This is the head of a hand brace, the piece that the user leans on with palm or chest. It is fixed to an iron flange that turns freely on the crank.

Requirements, with heights from the floor of the flange's recess:

- The flange is 69 mm across. Its recess is 58 mm across and 2.5 mm deep, and centres this part.
- Three 3.5 mm screws come up through the floor, evenly spaced at 20 mm radius, and reach 11.5 mm high.
- In the centre, the crank's rod end stands 4.2 mm high, with a clip 14 mm across. Both turn relative to this part and must not touch it.
- Push: 300 N, often for minutes at a time.
- It must feel comfortable in cold and damp, with no metal edge against the hand.
- Height: 30 mm at most.
- Quantity: 5,000 a year.

Wood is warm to the touch and holds screws, so the pad is turned from rosewood and varnished.

A spigot 57.4 mm across drops into the recess with 0.3 mm all round. Above it the pad is 70 mm across and covers the flange's rim, so the hand meets wood. The top rises 3 mm to the centre and rolls over the edge with a 14 mm radius, which spreads the push without a ridge. The whole piece is 23 mm high.

A central pocket 20 mm across and 6 mm deep clears the clip by 3 mm all round and the rod's end by 1.8 mm. The three pilot holes are 2.5 mm across for the 3.5 mm screws. At 14 mm deep they run 2.5 mm past the screw tips and still leave about 8 mm of wood above.

CAD program (FreeCAD, mm):

```python
"""Pad."""

import math

import FreeCAD as App
import Part
from FreeCAD import Vector

FLANGE_H = 7
WEB, RECESS_D = 4.5, 58  # the recess centres the pad
PAD_D, PAD_H, PAD_R, PAD_CROWN = 70, 20.5, 14, 3
POCKET_D, POCKET_H = 20, 6  # room in the pad for the rod's end
SCREW_CIRCLE = 20
SCREWS = 3
PILOT_D = 2.5
PILOT_L = 14
SEAM_R = 1.5

step = FLANGE_H - WEB
top = step + PAD_H

# the crown is a sphere centred on the axis; the rim's round touches it and the side
crown_r = ((PAD_D / 2) ** 2 + PAD_CROWN**2) / (2 * PAD_CROWN)
crown_z = top - crown_r
rim_x = PAD_D / 2 - PAD_R
rim_z = crown_z + math.sqrt((crown_r - PAD_R) ** 2 - rim_x**2)
ratio = crown_r / (crown_r - PAD_R)
touch = Vector(rim_x * ratio, 0, crown_z + (rim_z - crown_z) * ratio)

# points halfway along the three arcs
seam_mid = Vector(
    PAD_D / 2 - SEAM_R + SEAM_R * math.sqrt(0.5),
    0,
    step + SEAM_R - SEAM_R * math.sqrt(0.5),
)
rim_angle = math.atan2(rim_z - crown_z, rim_x) / 2
rim_mid = Vector(
    rim_x + PAD_R * math.cos(rim_angle), 0, rim_z + PAD_R * math.sin(rim_angle)
)
crown_mid = Vector(
    touch.x / 2, 0, crown_z + math.sqrt(crown_r**2 - (touch.x / 2) ** 2)
)

p0 = Vector(0, 0, 0)
p1 = Vector(RECESS_D / 2 - 0.3, 0, 0)
p2 = Vector(RECESS_D / 2 - 0.3, 0, step)
p3 = Vector(PAD_D / 2 - SEAM_R, 0, step)
p4 = Vector(PAD_D / 2, 0, step + SEAM_R)
p5 = Vector(PAD_D / 2, 0, rim_z)
p6 = Vector(0, 0, top)

profile = [
    Part.LineSegment(p0, p1),
    Part.LineSegment(p1, p2),
    Part.LineSegment(p2, p3),
    Part.Arc(p3, seam_mid, p4),
    Part.LineSegment(p4, p5),
    Part.Arc(p5, rim_mid, touch),
    Part.Arc(touch, crown_mid, p6),
    Part.LineSegment(p6, p0),
]
face = Part.Face(Part.Wire([edge.toShape() for edge in profile]))
pad = face.revolve(Vector(0, 0, 0), Vector(0, 0, 1), 360)

pocket = Part.makeCylinder(POCKET_D / 2, POCKET_H)
pilots = []
for i in range(SCREWS):
    angle = 2 * math.pi * i / SCREWS
    position = Vector(SCREW_CIRCLE * math.cos(angle), SCREW_CIRCLE * math.sin(angle), 0)
    pilots.append(Part.makeCylinder(PILOT_D / 2, PILOT_L, position))

result = pad.cut(pocket).cut(Part.makeCompound(pilots))
Part.show(result)
```
